A lead screw slides a glider's battery to set its pitch. Its ball bearing sits flush in a frame plate, and this part keeps the bearing there so that the motor's shaft carries no thrust. Datum: the screw's axis on the plate's face.

- Bearing: 8 x 16 x 5 mm. The inner ring is 10.6 mm across and turns.
- Four M3 screws on a 22 mm circle, at 45° to the hull's radius, pass on through to the gearmotor.
- A turning lock nut, 13 mm across flats, begins 3 mm off the face.
- Thrust: 100 N, at most 200 N.
- Outward, toward the hull, there is 14 mm of room from the axis.
- Dry, inside the hull.
- Needed: 100 a year.

The lock nut turns 3 mm off the bearing, and its corners reach 15 mm across, too wide for a hole that still laps the outer ring well. So the part has to be thinner than 3 mm. A 2 mm sheet leaves 1 mm of air.

The hole is 13.6 mm. It laps the outer ring by 1.2 mm all round and stays 1.5 mm clear of the turning inner ring. At 200 N the ring presses on about 56 mm², which is 3.6 MPa, so soft 5052 sheet is ample.

The outline is a 25 mm square with 4 mm corners. It leaves 3 mm of metal outside each screw hole and reaches 12.5 mm toward the hull. The motor's own screws hold it, so it needs no fixings of its own. It is laser-cut and tumbled, with no further machining.

The model, in FreeCAD:

```python
"""Thrust plate."""

import math
import FreeCAD as App
import Part
from FreeCAD import Vector

CLEAR = {2: 2.4, 2.5: 2.9, 3: 3.4, 4: 4.5, 5: 5.5, 6: 6.6}  # clearance holes


def polar(r, *angles):
    return [(r * math.cos(math.radians(a)), r * math.sin(math.radians(a))) for a in angles]


LEAD_BEARING_D = 16
THRUST_PLATE_T = 2
PITCH_DRIVE_PCD = 22  # bolt circle
GEARBOX_SCREWS = polar(PITCH_DRIVE_PCD / 2, 45, 135, 225, 315)


def holes(points, d):
    """Round holes through the plate."""
    return [Part.makeCylinder(d / 2, THRUST_PLATE_T + 2, Vector(x, y, -1)) for x, y in points]


# Clamps the outer ring of the lead screw's ball bearing, so the gearhead's shaft carries no thrust
plate = Part.makeBox(25, 25, THRUST_PLATE_T, Vector(-12.5, -12.5, 0))
plate = plate.makeFillet(4, [e for e in plate.Edges if e.BoundBox.ZLength > THRUST_PLATE_T / 2])
plate = plate.cut(holes([(0, 0)], LEAD_BEARING_D - 2.4))
plate = plate.cut(holes(GEARBOX_SCREWS, CLEAR[3]))

result = plate
Part.show(result)
```
